A 44 kg transformer ring stands on edge in a slim case. We need the plate that carries it between the case's floor and top. The origin is the ring's bolt axis on the plate's face; x runs to the rear, y down, z toward the ring.

The case's inner faces lie at y ±214.5 and z −14. The ring bears on a 290 mm pad under an M12 bolt; a 50 mm square spigot is welded round the bolt. Behind, a welded hat channel, 408 mm long, has its 48 mm crown on the plate's back and its brims 8 mm further back, from x ±32 to ±75. Hooks from outside sweep x −130 to −102 and 60 to 88, just inside floor and top. Jig pins of 4 mm enter at x −80 and 120, z 12. Baffle rivets of 4 mm sit at x 136, y ±137 and ±167. Shocks reach 4.3 kN, any way. 2000 a year.

Bending decides the shape. A flat strip, 300 × 2 mm, loaded by 4.3 kN in the middle of 428 mm would see 4300 × 428 / 4 / (300 × 2² / 6) = 2300 MPa, far beyond mild sheet steel.

So I emboss four ribs, 8 mm deep, away from the ring. The inner pair, at x ±60, meets the channel's brims, and together they close two boxes. Between that pair, 92 mm stays flat for the spigot and the channel's crown.

The sheet is DC01, 2 mm, punched, embossed and bent, which suits 2000 a year and welds well. It is 300 mm long. Flanges 22 mm deep lie along floor and top, so sideways loads pass into the case as shear. They stand open by 1°: their roots have 0.4 mm of play, while their tips touch the case for welding.

Notches 36 mm long clear each hook's sweep by 4 mm at both ends. Holes of 4.1 mm take the jig pins.

The model, in CadQuery:

```python
"""Load plate. A ribbed pan from the tray's bottom to its top; the face that carries the ring is z = 0, and x runs along the case."""

import math
import cadquery as cq

HEIGHT = 432
MID = HEIGHT / 2
SHEET = 1.5  # of the tray, the case's folded sheet
RIVET_HOLE = 4.1
CAP_HOOK_Y = (110, 300, 550)  # tips of the toes
CAP_HOOK = (20, 9)  # length and drop
CAP_TOE = 8
RING_Y = 240
PLATE_T = 2
PLATE_R = 2
PLATE_LENGTH = 300
PLATE_FLANGE = 22  # over the outside; spot welded to the tray's top and bottom, which take the ring's sideways loads in their own plane
PLATE_SPLAY = 1  # degrees that the flanges stand open: their roots have play for the folds' scatter, and their tips spring against the tray
PLATE_HALF = MID - SHEET - PLATE_FLANGE * math.tan(math.radians(PLATE_SPLAY))
PLATE_PINS = [(x, 12) for x in (-80, 120)]  # from the bolt and over the plate's face: pins locate it here while it is welded
PLATE_NOTCH = (36, 6)  # length, and depth behind a flange's outside: room for the hooks of cap and feet
PLATE_NOTCHES = [y + (CAP_HOOK[0] + CAP_TOE) / 2 - RING_Y for y in CAP_HOOK_Y[:2]]
PLATE_RIB = (388, 12, 8)  # flat top and depth of the ribs, which run from flange to flange
PLATE_RIB_R = 4
PLATE_RIBS = (-100, -60, 60, 100)  # from the bolt, along the case
BOLT_HOLE = 13
BAFFLE_Y = RING_Y + 125
BAFFLE_Z = 167  # middle of a baffle from half height
BAFFLE_FOOT = 22
BAFFLE_RIVETS = (-30, 0)  # from the baffle's middle, outward
PLATE_RIVETS = [(BAFFLE_Y + BAFFLE_FOOT / 2 - RING_Y, side * (BAFFLE_Z + dz)) for side in (-1, 1) for dz in BAFFLE_RIVETS]
PUSH_HOLE = 4

rise = PLATE_FLANGE - PLATE_T
length, width, depth = PLATE_RIB

# right half of the bent sheet's section, from the bottom's outside round to its inside
sin, cos = math.sin(math.radians(PLATE_SPLAY)), math.cos(math.radians(PLATE_SPLAY))
half = [
    (PLATE_HALF, -PLATE_T),
    (MID - SHEET, rise),
    (MID - SHEET - PLATE_T * cos, rise + PLATE_T * sin),
    (PLATE_HALF - PLATE_T * cos / (1 + sin), 0),
]
plate = (
    cq.Workplane("YZ")
    .polyline(half + [(-y, z) for y, z in reversed(half)])
    .close()
    .extrude(PLATE_LENGTH / 2, both=True)
)
plate = plate.edges("|X").edges(">>Z[1]").fillet(PLATE_R)  # inside of the folds
plate = plate.edges("|X").edges("<Z").fillet(PLATE_R + PLATE_T)  # outside of the folds

notches = (
    cq.Workplane("XY")
    .pushPoints([(x, side * PLATE_HALF) for x in PLATE_NOTCHES for side in (-1, 1)])
    .box(PLATE_NOTCH[0], 2 * PLATE_NOTCH[1], 2 * PLATE_FLANGE)
)
pins = cq.Workplane("XZ").pushPoints(PLATE_PINS).circle(RIVET_HOLE / 2).extrude(HEIGHT / 2, both=True)
plate = plate.cut(notches).cut(pins)

# embossed ribs
rib = cq.Sketch().rect(width + 2 * depth, length + 2 * depth).vertices().fillet(PLATE_RIB_R + depth)
ribs = (
    cq.Workplane(cq.Plane(origin=(0, 0, 0), xDir=(1, 0, 0), normal=(0, 0, -1)))
    .pushPoints([(x, 0) for x in PLATE_RIBS])
    .placeSketch(rib)
    .extrude(depth, taper=45)
)
plate = plate.union(ribs.translate((0, 0, -PLATE_T))).cut(ribs)

plate = (
    plate.copyWorkplane(cq.Workplane("XY"))
    .pushPoints([(0, 0)])
    .hole(BOLT_HOLE)
    .pushPoints(PLATE_RIVETS)
    .hole(PUSH_HOLE)
)

result = plate
```
